If a child holds a sprinkler's bar, this piece lets the drive's fixed tube turn before the gears break: it must hold 0.15 Nm and slip by 0.35 Nm, in both directions, under water. It also passes 68 N of thrust from the tube's lip to a steel washer. From the washer's face (z = 0), the tube is 11.6 mm across with two opposite keyways, 3.1 mm wide and 4.7 mm from the axis at their floors; it narrows to 10 mm just before an 11.4 mm lip at z = 10, and the piece goes on over this lip. Round it is an ASA socket with 36 vee teeth between 20.3 and 21.2 mm diameter, up to z = 8; beyond that only 15.4 mm is free. Each sprinkler has one, so 300,000 a year.

Both jobs need springs, so one acetal moulding does them.

For the torque, four curved arms end in teeth that click in the socket. Each arm is 1.08 mm thick, 7 mm wide and about 9.3 mm long. The tips are moulded 0.25 mm proud of the socket's roots and are pressed in 0.7 mm at a click, which strains the arm by 3 × 1.08 × 0.7 / (2 × 9.3²) = 1.3%. On the vee flanks the four slip at an estimated 0.17 to 0.25 Nm, which holds 0.15 Nm. But the piece then also rubs on the washer under the thrust: with a friction coefficient of 0.2 and a mean radius of 6.7 mm, 68 N adds 0.09 Nm. The tube thus turns at 0.34 Nm at most. That is why the arms are no thicker: their stiffness goes with the cube, so at 1.15 mm the flanks would slip at 0.2 to 0.3 Nm, and with the washer the tube might turn only at 0.39 Nm, 0.04 Nm too late. The tips stand at multiples of 10°, so all four click together. Two keys in the tube's keyways carry the torque.

For the thrust, four fingers lean inward to 10.2 mm. They spring over the lip and butt against it on about 13 mm², so 68 N is 5 MPa. They are stiff along their length, where the load runs, and stay inside the 15.4 mm beyond the socket.

The part in CadQuery (millimetres):

```python
"""Clutch. Keyed on the tube. Four fingers butt against the tube's lip and take the water's thrust; four pawls, drawn free, click in the inlet body and slip at about 0.2 Nm; with the seals' drag a jam then loads the gears with 0.5 Nm."""

from math import cos, radians, sin, tan
import cadquery as cq

GEARS = 4
GEAR_Z = 16.6
LEVEL = 3.2
HEAD_W = 8
HEAD_Z = GEAR_Z + GEARS * LEVEL + 0.3
WASHER_Z = HEAD_Z + HEAD_W
TUBE_D = 12
TUBE_DRAFT = 0.55
LOCK_Z = 68
LOCK_R = 5
KEY_W = 3
KEY_R = 4.7
CLUTCH_Z = 58
CLUTCH_W = 7
CLUTCH_R = 10.6
CLUTCH_ARM = 1.08
PRELOAD = 0.25


def turned(points):
    """Revolves a section of (r, z) about Z."""
    return cq.Workplane("XZ").polyline(points).close().revolve(360, (0, 0, 0), (0, 1, 0))


def sector(r0, r1, start, end, z=0):
    """Part of a ring; angles from +Y."""

    def at(r, angle):
        return r * cos(radians(90 + angle)), r * sin(radians(90 + angle))

    middle = (start + end) / 2
    return (
        cq.Workplane("XY", origin=(0, 0, z))
        .moveTo(*at(r0, start))
        .lineTo(*at(r1, start))
        .threePointArc(at(r1, middle), at(r1, end))
        .lineTo(*at(r0, end))
        .threePointArc(at(r0, middle), at(r0, start))
        .close()
    )


def drafted(r, length):
    """What is left of a radius after that length of the least draft."""
    return r - length * tan(radians(TUBE_DRAFT))


def tube_r(z):
    return drafted(TUBE_D / 2, z - WASHER_Z)


bore, hub, outer, tooth, length = tube_r(CLUTCH_Z) + 0.1, 7.3, 9.8, 70, LOCK_Z - CLUTCH_Z

finger = turned([(bore, 2), (hub, 2), (LOCK_R + 1.2, length), (LOCK_R + 0.1, length)]).intersect(
    sector(3, 9, -29, 29, z=2).extrude(length, taper=TUBE_DRAFT)
)

pawl = (
    cq.Workplane("XY")
    .polyline([(0, CLUTCH_R + PRELOAD), (-1.2, outer - 0.3), (0, outer - 0.7), (1.2, outer - 0.3)])
    .close()
    .extrude(CLUTCH_W, taper=TUBE_DRAFT)
)
key = (
    cq.Workplane("XY")
    .center(0, KEY_R + 1.1)
    .rect(KEY_W, 2)
    .extrude(CLUTCH_W, taper=TUBE_DRAFT)
)

half = (
    sector(outer - CLUTCH_ARM, outer, -tooth - 7, tooth + 7)
    .extrude(CLUTCH_W, taper=TUBE_DRAFT)
    .union(sector(bore, outer - 0.3, -12, 12).extrude(CLUTCH_W, taper=TUBE_DRAFT))
    .union(key)
)
for side in (-1, 1):
    half = half.union(pawl.rotate((0, 0, 0), (0, 0, 1), side * tooth))
    half = half.union(finger.rotate((0, 0, 0), (0, 0, 1), side * 55))

clutch = (
    turned([(bore, 0), (hub, 0), (hub, 2), (bore, 2)])
    .union(half)
    .union(half.rotate((0, 0, 0), (0, 0, 1), 180))
    .cut(turned([(CLUTCH_R - 0.4, 0), (CLUTCH_R + 0.4, 0), (CLUTCH_R + 0.4, 1)]))  # lead-in
)

result = clutch
```
